The red signal lamp of a toy remote sits on the circuit board, well below the face. We need the piece that brings its light up to the surface and fills the slot there. A child will press on it with a thumb, say 50 N, and it must neither drop inside nor crush the lamp.

Measure from the underside of the face, upward. The face is 1.6 mm thick and has a slot with round ends, 7.4 x 3.0 mm, straight through. The board's top is at -11.6 mm, with the lamp centred under the slot. Keep a space free round the lamp, 3.4 mm along the slot and 1.3 mm high; across the slot nothing may stand closer than that either. The piece goes in from inside, before the remote is closed, and has to stay put while the shell is turned over. 100,000 a year.

A thumb's push has to end on the board, not on the lamp. So the light pipe runs down to 0.2 mm above the board and stands astride the lamp on two legs, with a gap 3.6 mm wide and 1.4 mm high between them. The legs together have about 5 mm² at the foot, so 50 N gives 10 MPa. Red polycarbonate carries that easily, is clear enough for a light pipe and doesn't shatter.

In the slot the head measures 7.44 x 3.04 mm. That 0.02 mm of press on each side holds it while the shell is turned over. It stands 0.2 mm proud, with a small chamfer. Behind the face a flange of 9.4 x 4.2 mm, 1 mm thick, stops it from coming out.

The pipe is 6.8 x 2.2 mm at the flange and tapers by 1° toward the board, which lets it leave the mould. The parting lies at the flange's upper face, so the pipe stays in the core and no slide is needed.

CAD program (CadQuery, mm):

```python
"""Lamp lens. A light pipe that stands astride the red lamp, so that a finger can't push it in. Its z = 0 is the underside of the top shell's face."""

import math
import cadquery as cq

R_WALL = 1.6
R_FACE = 29
R_BOARD_Z, R_BOARD_T = 14.6, 1.2
R_BOARD_TOP = R_BOARD_Z + R_BOARD_T
LENS_W = 7.4
LENS_L = 3


def pad(width, length, radius, z0, z1, draft=1.0):
    """A block with round corners, of that size at z0, that narrows by its draft toward z1."""
    less = abs(z1 - z0) * math.tan(math.radians(draft))
    start = cq.Sketch().rect(width, length).vertices().fillet(radius)
    end = (
        cq.Sketch()
        .rect(width - 2 * less, length - 2 * less)
        .vertices()
        .fillet(radius - less)
    )
    return (
        cq.Workplane("XY")
        .placeSketch(
            start.moved(cq.Location(cq.Vector(0, 0, z0))),
            end.moved(cq.Location(cq.Vector(0, 0, z1))),
        )
        .loft(ruled=True)
    )


def oval(width, length, z0, z1, draft=1.0):
    """An oval block, wide along y."""
    return pad(length, width, length / 2 - 0.05, z0, z1, draft)


foot = R_BOARD_TOP + 0.2 - R_FACE + R_WALL
lens = (
    cq.Workplane("XY")
    .slot2D(LENS_W + 0.04, LENS_L + 0.04, 90)
    .extrude(R_WALL + 0.2)
    .faces(">Z")
    .chamfer(0.25)
    .union(oval(LENS_W + 2, LENS_L + 1.2, 0, -1))
    .union(pad(2.2, LENS_W - 0.6, 0.6, -1, foot))
    .cut(pad(4, 3.6, 0.3, foot, foot + 1.4, 2))
)

result = lens
```
